A small slip ring sits on the axis of a turntable's drive, and its inner part must be kept from turning without any side load. Design what holds it and carries its 4.5 mm lead to a plug. Heights are from the drive's mounting floor. Two posts, 12 high for M3 screws, stand at (±20, −61), and the plug's lugs go on the same screws. The ring's lug is 4 wide, lies along +x out to radius 21, and spans heights −3 to 1. Around it turns a hub with a 46 recess and a 75 encoder ring, up to height 11; in the recess, turning screw heads reach −3.85. A cover closes the space at 21. One per machine, 30 a year.

The part has to reach from the posts over a turning encoder ring and down into the hub's recess. One piece of 1.5 mm stainless 304 does that, laser cut and bent once, with no tooling at thirty a year.

It lies on the posts at height 12, so it passes 1 above the encoder ring. Two ears with 3.4 holes share the plug's screws. The 29 wide tray between them supports the lead, and a narrower arm goes on beside the ring's end.

There a finger 12 wide turns down with an inside radius of 3. It ends at −2.5, which leaves 1.35 to the turning screw heads. Its outer corners are 20 from the axis, inside the recess's 23.

The slot is 5 wide for the 4 lug, so it stops rotation, and a fork that stands up to 0.5 to one side doesn't pull the ring with it. The ring's own friction still loads it sideways, since a single lug can't be held without that: about 1 N for every 18 N mm of drag, at 18 from the axis. This misses the brief's "without any side load", and the ring's bearings must be rated for it. Its mouth flares by 1.5 each side to find the lug.

The part in FreeCAD (millimetres):

```python
"""Spin fork."""

import FreeCAD as App
import Part
from FreeCAD import Vector

CLEAR = {3: 3.4, 4: 4.5, 5: 5.5, 6: 6.6, 8: 9, 10: 11, 12: 13.5}
SLIP_LUG_W = 4
HARNESS_PLUG_LONG = 14
POST_HIGH = 12
HARNESS_PLUG_Y = {"azimuth": -81, "tilt": -45, "spin": -61, "well": 27}  # of its two screws
HARNESS_PLUG_PITCH = 40
HARNESS_PLUG_REAR = 6
FORK_T, FORK_BEND, FORK_HALF, FORK_EAR, FORK_ARM, FORK_END = 1.5, 3, 14.5, 4, 9, -14
FINGER_W, FINGER_TIP, FORK_SLOT, FORK_SLOT_TOP, FORK_FLARE = 12, -2.5, SLIP_LUG_W + 1, 3, 1.5
FORK_TOP = POST_HIGH + FORK_T


def polygon(points):
    return Part.Face(Part.makePolygon(points + points[:1]))


def harness_plug_holes(place):
    return [(side * HARNESS_PLUG_PITCH / 2, HARNESS_PLUG_Y[place]) for side in (1, -1)]


def fork_outline(place):
    """The tray, without its finger: two ears on the posts, a notch for the cables that rise to the plug, and an arm beside the ring's leads."""
    y, post = HARNESS_PLUG_Y[place], HARNESS_PLUG_PITCH / 2
    ear = [(post / 2, y + HARNESS_PLUG_REAR - 1), (post - FORK_EAR, y - FORK_EAR), (post + FORK_EAR, y - FORK_EAR), (post + FORK_EAR, y + FORK_EAR),
           (FORK_HALF, y + HARNESS_PLUG_LONG)]
    points = [*ear, (FORK_HALF, FINGER_W / 2), (FORK_ARM, FINGER_W / 2), (FORK_ARM, FORK_END), (-FORK_HALF, FORK_END), *[(-a, b) for a, b in ear[::-1]]]
    return polygon([Vector(a, b, POST_HIGH) for a, b in points])


def finger_outline():
    """The finger's straight part, seen along x."""
    root, half, slot = POST_HIGH - FORK_BEND, FINGER_W / 2, FORK_SLOT / 2
    prong = [(slot, FORK_SLOT_TOP), (slot, FINGER_TIP + FORK_FLARE), (slot + FORK_FLARE, FINGER_TIP), (half, FINGER_TIP), (half, root)]
    points = prong + [(-a, b) for a, b in prong[::-1]]
    return polygon([Vector(FORK_HALF + FORK_BEND, a, b) for a, b in points])


place = "spin"

tray = fork_outline(place).extrude(Vector(0, 0, FORK_T))

bend_end = polygon([
    Vector(FORK_HALF, -FINGER_W / 2, POST_HIGH),
    Vector(FORK_HALF, FINGER_W / 2, POST_HIGH),
    Vector(FORK_HALF, FINGER_W / 2, FORK_TOP),
    Vector(FORK_HALF, -FINGER_W / 2, FORK_TOP),
])
bend = bend_end.revolve(Vector(FORK_HALF, 0, POST_HIGH - FORK_BEND), Vector(0, 1, 0), 90)

finger = finger_outline().extrude(Vector(FORK_T, 0, 0))

fork = tray.fuse(bend).fuse(finger).removeSplitter()
for x, y in harness_plug_holes(place):
    fork = fork.cut(Part.makeCylinder(CLEAR[3] / 2, FORK_T + 2, Vector(x, y, POST_HIGH - 1)))

result = fork
Part.show(result)
```
